On each leg of a lifting exosuit, a metal holder clamps two stacks of spring strips. We need a cover over its rear, so that clothes and fingers stay off the screws.

Datum: the holder's centre, on the plane of its rear finger tips; z rearward. The holder is 49 wide and 29 high, in mm, with M2 threads in the tips at (±20, ±12.25). A clamp plate, 47 × 19.4, reaches z 2.4 at most, and its screw heads, 7 across at x 0 and ±19, y ±6, reach z 6.4. The stacks, 11.1 wide at x ±9.5, run out above and below between z −17 and −2.6, and must not be touched. When the leg swings sideways, fixed parts pass above and below, up to z −19.3.

No load but knocks. Indoors, with sweat. 100 a year.

This is a shallow hood with pockets and notches that carries only knocks. At 100 a year no mould pays, so I have it sintered in PA12, with 2 mm walls.

It slips over the holder with 0.3 mm of play all round. The skirt ends at z −18.5, which leaves 0.8 mm to the parts that the leg swings past. Inside, two crossing pockets go to z 7. The wider one clears the clamp plate, and its screw heads by 0.6 mm at the thickest stack. What they leave is a solid post in each corner. The four posts stand on the finger tips and take the countersunk M2 screws, so tightening doesn't bend the hood. A notch 31.4 mm wide through the top and bottom walls lets both stacks out, with 0.6 mm behind them. The rear edges are rounded at 2 mm for clothing.

The model, in OpenSCAD:

```openscad
// Leg cover. Here z counts rearward from 57.5 in front of the holder's finger tips, so the brief's z 0 is 57.5.

$fn = 96;
EPS = 0.01;

SIDES = [1, -1];
CLEAR = 2.4;  // M2
SUNK_HEAD = 2.24;  // ISO 10642: head over thread diameter
PRINT_PLAY = 0.3;
STRIP_T = 1.8;
STRIP_W = 11.1;
MOST_LAYERS = 8;
FULL_STACK = MOST_LAYERS * STRIP_T;
LEG_PITCH = 19;
CHANNEL = STRIP_W + 0.3;
PLATE_SLOT_H = 20;
EAR_FACE = 23;
HOLDER_W = 49;
HOLDER_H = 29;
HOLDER_FLOOR = 17.5;
HOLDER_TIP = 34.5;
LEG_FLOOR = EAR_FACE + HOLDER_FLOOR;
LEG_COVER_SCREWS = [for (a = SIDES, b = SIDES) [a * 20, b * 12.25]];
LEG_COVER_D = 66.5;
LEG_COVER_SKIRT = 39;
COVER_WALL = 2;
COVER_CORNER = 3;

width = HOLDER_W + 2 * PRINT_PLAY;
height = HOLDER_H + 2 * PRINT_PLAY;
tip = EAR_FACE + HOLDER_TIP;

// A rectangle drawn at one height and extruded to another.
module block(length, width, low, high, radius = 0) {
    translate([0, 0, low])
        linear_extrude(high - low)
            if (radius > 0)
                offset(r = radius) offset(delta = -radius)
                    square([length, width], center = true);
            else
                square([length, width], center = true);
}

// A block with round corners, its top edge filleted.
module shell(length, width, low, high, radius, edge) {
    for_x = length / 2 - radius;
    for_y = width / 2 - radius;
    steps = $fn / 4;
    hull()
        for (a = SIDES, b = SIDES)
            translate([a * for_x, b * for_y, 0])
                rotate_extrude()
                    polygon(concat(
                        [[0, low], [radius, low]],
                        [for (i = [0:steps])
                            [radius - edge + edge * cos(90 * i / steps),
                             high - edge + edge * sin(90 * i / steps)]],
                        [[0, high]]
                    ));
}

// A countersunk through hole, its mouth at z 0.
module sunk_hole(depth) {
    translate([0, 0, -depth])
        cylinder(h = depth + EPS, d = CLEAR);
    translate([0, 0, -SUNK_HEAD])
        cylinder(h = SUNK_HEAD + EPS, r1 = 0, r2 = SUNK_HEAD + EPS);
}

difference() {
    shell(width + 2 * COVER_WALL, height + 2 * COVER_WALL,
          LEG_COVER_SKIRT, LEG_COVER_D, COVER_CORNER, COVER_WALL);
    block(width, height, LEG_COVER_SKIRT - EPS, tip, 1);
    for (size = [[width, PLATE_SLOT_H], [LEG_PITCH + CHANNEL, height]])
        block(size[0], size[1], tip - EPS, LEG_COVER_D - COVER_WALL);
    block(LEG_PITCH + CHANNEL + 1, 2 * height,
          LEG_COVER_SKIRT - EPS, LEG_FLOOR + FULL_STACK + 2 * PRINT_PLAY);
    for (p = LEG_COVER_SCREWS)
        translate([p[0], p[1], LEG_COVER_D])
            sunk_hole(LEG_COVER_D - tip + 1);
}
```
